A servo motor's power socket can't sit straight on the body, because its solder cups would hit the winding's circuit board. This part lifts it. The socket has a 38.1 mm square flange with holes 29.4 mm apart, a 28.6 mm barrel reaching 8 mm below the flange, cups 5 mm further, and a 30 x 1.5 mm O-ring. The body's top is flat for 42 mm across, with four M3 threads under the socket's holes, which run through into the motor.

Four 2.2 mm leads rise from the body and must bend to the cups, and the earth lead makes a full turn on the way. Three come through a grommet, 24 mm across the shaft and 14 along it, centred 6 mm along the shaft from the socket's centre. The earth lead starts at a screwed ring lug, 8 mm wide, 10.7 mm from that centre on the other side. The foot must go round both. A 1 mm flat gasket seals the foot and must end up 0.8 thick. The socket's shell is earthed through this part. Its top may be up to 35 mm above the body. Hosed down; 20,000 a year.

It is a hollow box with one open end, which die-casts well in A380; foot and top are then milled flat. It stands 25.8 mm above the body, so the cups end 12.8 mm up and the leads have room to bend.

The foot is 39.5 mm square. With one degree of draft the top is still 38.6, enough for the 38.1 flange. The hollow is a cross that goes round the four screw holes, so four long M3 screws clamp socket and pedestal to the body together. The side walls are 4 mm at the foot, wide enough for a gasket.

The foot is milled 0.8 mm deep for that gasket, except for a pad at the middle of each side. The pads stop the squeeze and carry the earth. At the top the O-ring lies in a 33.2 mm counterbore, 1.15 deep, so the socket's flange also seats on metal. The screws pass outside the O-ring and into the motor, so thread lock must seal their threads against the hose.

The part in CadQuery (millimetres):

```python
"""Power pedestal, foot down. z = 0 is the gasket's seat, 0.8 above the body; the pads stand on the body at z = -0.8."""

import math
import cadquery as cq

STOCK = 0.5  # on the machined faces of the die castings
CLEAR = {3: 3.4, 4: 4.5, 5: 5.5}
GASKET_GAP = 0.8
GLAND_DEPTH = 1.15
SHELL_HOLES = 29.4
SHELL_WAY = 29.6
SHELL_GLAND_D = 33.2
PEDESTAL_W, PEDESTAL_H, PEDESTAL_R, PEDESTAL_WALL = 39.5, 25, 2.5, 3
PEDESTAL_SIDE, PEDESTAL_PAD = 4, (16, 1.2)  # wall at the foot; four bare pads stop the squeeze and earth the pedestal


def polar(r, angle):
    return r * math.cos(math.radians(angle)), r * math.sin(math.radians(angle))


def turned(points, angle):
    """Points (x, y, radius) turned about the origin."""
    c, s = polar(1, angle)
    return [(x * c - y * s, x * s + y * c, r) for x, y, r in points]


def around(points, count):
    return [p for k in range(count) for p in turned(points, k * 360 / count)]


def slope(length, angle):
    return length * math.tan(math.radians(angle))


def outline(points, z):
    """A level wire from square corners (x, y, radius)."""
    arcs = []
    for i, (x, y, r) in enumerate(points):
        corner = cq.Vector(x, y, 0)
        before = cq.Vector(*points[i - 1][:2], 0)
        after = cq.Vector(*points[(i + 1) % len(points)][:2], 0)
        start = corner + (before - corner).normalized() * r
        end = corner + (after - corner).normalized() * r
        centre = start + end - corner
        arcs.append((start, centre + (corner - centre).normalized() * r, end))

    wire = cq.Workplane("XY", origin=(0, 0, z)).moveTo(arcs[-1][2].x, arcs[-1][2].y)
    for start, middle, end in arcs:
        wire = wire.lineTo(start.x, start.y).threePointArc((middle.x, middle.y), (end.x, end.y))
    return wire.close().val()


def drafted(corners, foot, bottom, top, angle):
    """A block from bottom to top, with walls that lean in by angle from their size at the foot."""
    wires = [outline(corners(slope(z - foot, angle)), z) for z in (bottom, top)]
    return cq.Workplane(obj=cq.Solid.makeLoft(wires, True))


def pedestal_corners(inset):
    half = PEDESTAL_W / 2 - inset
    return around([(half, half, PEDESTAL_R - inset)], 4)


def pedestal_window(inset, wall=PEDESTAL_SIDE, boss=3.3):
    """The pedestal's hollow: a square whose corners go round the four screws."""
    a, b = PEDESTAL_W / 2 - wall, SHELL_HOLES / 2 - boss
    convex, concave = 1.4 - inset, a - b - 1.45 + inset
    a, b = a - inset, b - inset
    return around([(a, b, convex), (b, b, concave), (b, a, convex)], 4)


def between_pads():
    """Where the gasket lies: all of the foot but its four pads."""
    along, inside = PEDESTAL_PAD[0] / 2, PEDESTAL_W / 2 - PEDESTAL_PAD[1]
    pads = (
        cq.Workplane("XY")
        .polarArray(inside + PEDESTAL_W / 2, 0, 360, 4)
        .rect(PEDESTAL_W, 2 * along)
        .extrude(-GASKET_GAP)
    )
    return cq.Workplane("XY").rect(2 * PEDESTAL_W, 2 * PEDESTAL_W).extrude(-GASKET_GAP).cut(pads)


foot = -GASKET_GAP - STOCK
hollow = (
    drafted(pedestal_window, foot, foot, PEDESTAL_H - PEDESTAL_WALL, 2)
    .faces(">Z")
    .edges()
    .fillet(0.5)
)

pedestal = (
    drafted(pedestal_corners, foot, -GASKET_GAP, PEDESTAL_H, 1)
    .cut(hollow)
    .cut(between_pads())
    # the way for a connector's barrel with the counterbore for its O-ring
    .faces(">Z")
    .workplane(origin=(0, 0, PEDESTAL_H))
    .cboreHole(SHELL_WAY, SHELL_GLAND_D, GLAND_DEPTH, PEDESTAL_WALL + 1)
    .faces(">Z")
    .workplane(origin=(0, 0, PEDESTAL_H))
    .rect(SHELL_HOLES, SHELL_HOLES, forConstruction=True)
    .vertices()
    .hole(CLEAR[3], PEDESTAL_H)
)

result = pedestal
```
